- Job: the housing round a small gear motor that stands on the outside of a bomb disposal robot, in rain and mud and open to knocks.
- Datum: the gearbox face that the motor unit is screwed to. Heights are measured from it along the motor's axis.
- Motor: 26 mm in diameter, reaching 75 mm up. Its 3 mm lead runs down its flank, out to a radius of 16.25 mm.
- Below: a 40 mm square flange with a threaded socket, 36 mm x 0.75, from 1 to 6 mm up.
- Above: a cap with a plug of 33.08 mm diameter, 5 mm long, whose shoulder lies 72 mm up. The cap is 36 mm across.
- The housing carries no drive torque.
- Needed: 120 a year.

The lead sets the inside. It reaches a radius of 16.25 mm, so a 33 mm bore leaves it 0.25 mm. The same bore grips the cap's 33.08 mm plug as a press fit, without screws.

Outside I stay at 36 mm, flush with the cap, which leaves a wall of 1.5 mm. That is enough for a cover that carries no torque. It also explains the fine thread: 0.75 mm pitch leaves about 1 mm of wall under its root, while the normal 4 mm pitch of M36 would cut right through.

The piece is 71 mm long, from the socket's floor to the cap's shoulder. I turn it from 6061-T6 tube, so little metal is removed, thread the lower 5 mm and put a 0.5 mm lead-in on the outside of both ends. Anodising protects it from the weather.

The part in CadQuery (millimetres):

```python
"""Can."""

import cadquery as cq

LEAD_IN = 0.5
CAN_D = 36
CAN_BORE = 33
CAN_END = 72

result = (
    cq.Workplane("XY", origin=(0, 0, 1))
    .circle(CAN_D / 2)
    .extrude(CAN_END - 1)
    .faces("<Z or >Z")
    .edges()
    .chamfer(LEAD_IN)
    .cut(cq.Workplane("XY").circle(CAN_BORE / 2).extrude(CAN_END + 1))
)
```
